Yearly need: 300 barrels for electric cylinders. The barrel is the tube in which the piston slides, held lengthwise between two flanges 290 mm apart. Both flanges have spigots of 69.8 mm diameter. Six 8 mm tie rods pass outside it on a 96 mm circle and pull the flanges together.

The piston runs on dry guide bands made for a 70 mm bore. Measured from the lower flange, the bands never come below 73 mm. With the piston parked, a grease nipple on the nut inside faces outward at 63 mm, and a fitter must reach it with a nozzle through an 8 mm hole in the piston. The opening is closed between services with an M10 × 1 plug whose thread is 2.8 mm long.

The drive can push or pull with 6,780 N. Side loads are small. The cylinder works indoors.

A standard drawn or extruded tube in 6063-T6 gives the bore almost ready. As delivered it can be some tenths of a millimetre out, and the spigots leave only 0.2 mm, so it is ordered slightly under 70 mm inside and honed to 70 H9 (70.00 to 70.07 mm). It is faced to 290 mm in the lathe and chamfered inside at both ends, so that it slips over the spigots and the bands enter unhurt.

The bore is 70 mm for the bands. The outside is 76 mm, which keeps 6 mm of air to the tie rods. If the whole 6,780 N went through the tube, it would see 6,780 / 688 = 10 MPa. The tie rods squeeze it harder: tightened to 3,000 N each, they add 18,000 / 688 = 26 MPa. The sum of 36 MPa is far below the 170 MPa at which 6063-T6 yields, so strength does not set the wall. The plug does: its 2.8 mm of thread just fits in 3 mm and does not reach into the bore.

The port is a single M10 × 1 hole at 63 mm, through one side only. Its edge ends at 68 mm, 5 mm below the lowest place of a band, so no band runs over it at work. At assembly, however, the barrel is slid over the piston with its lower end first, and both bands cross the port. Its inner edge is drawn sharp and must be broken by 0.2 mm and smoothed after tapping, or it cuts them. The ends have no threads or screws; the tie rods hold the tube.

The part in FreeCAD (millimetres):

```python
"""Barrel."""

import FreeCAD as App
import Part
from FreeCAD import Vector

OVERTRAVEL = 5
LEAD_IN = 0.5
BARREL_AT = 256
CAP_AT = 546
BARREL_L = CAP_AT - BARREL_AT
BARREL_OD = 76
BARREL_ID = 70
HOUSING_SPIGOT = 39
NUT_FLANGE_T = 10
BUFFER_T = 10
SKIRT_L = 14
NIPPLE_AT = SKIRT_L - NUT_FLANGE_T / 2
PORT_M = 10
PISTON_LOW = BARREL_AT + HOUSING_SPIGOT + BUFFER_T
PORT_AT = PISTON_LOW + OVERTRAVEL + NIPPLE_AT - BARREL_AT


def ring(inner, outer, z0, z1):
    base = Vector(0, 0, z0)
    return Part.makeCylinder(outer / 2, z1 - z0, base).cut(Part.makeCylinder(inner / 2, z1 - z0, base))


def rims(part, *which):
    """The round edges about the z axis that have these diameters and heights."""
    return [edge for edge in part.Edges if isinstance(edge.Curve, Part.Circle) for d, z in which
            if abs(edge.Curve.Radius - d / 2) < 1e-4 and (edge.Curve.Center - Vector(0, 0, z)).Length < 1e-4]


barrel = ring(BARREL_ID, BARREL_OD, 0, BARREL_L)
barrel = barrel.makeChamfer(LEAD_IN, rims(barrel, (BARREL_ID, 0), (BARREL_ID, BARREL_L)))
barrel = barrel.cut(Part.makeCylinder(PORT_M / 2, BARREL_OD, Vector(0, 0, PORT_AT), Vector(1, 0, 0)))

result = barrel
Part.show(result)
```
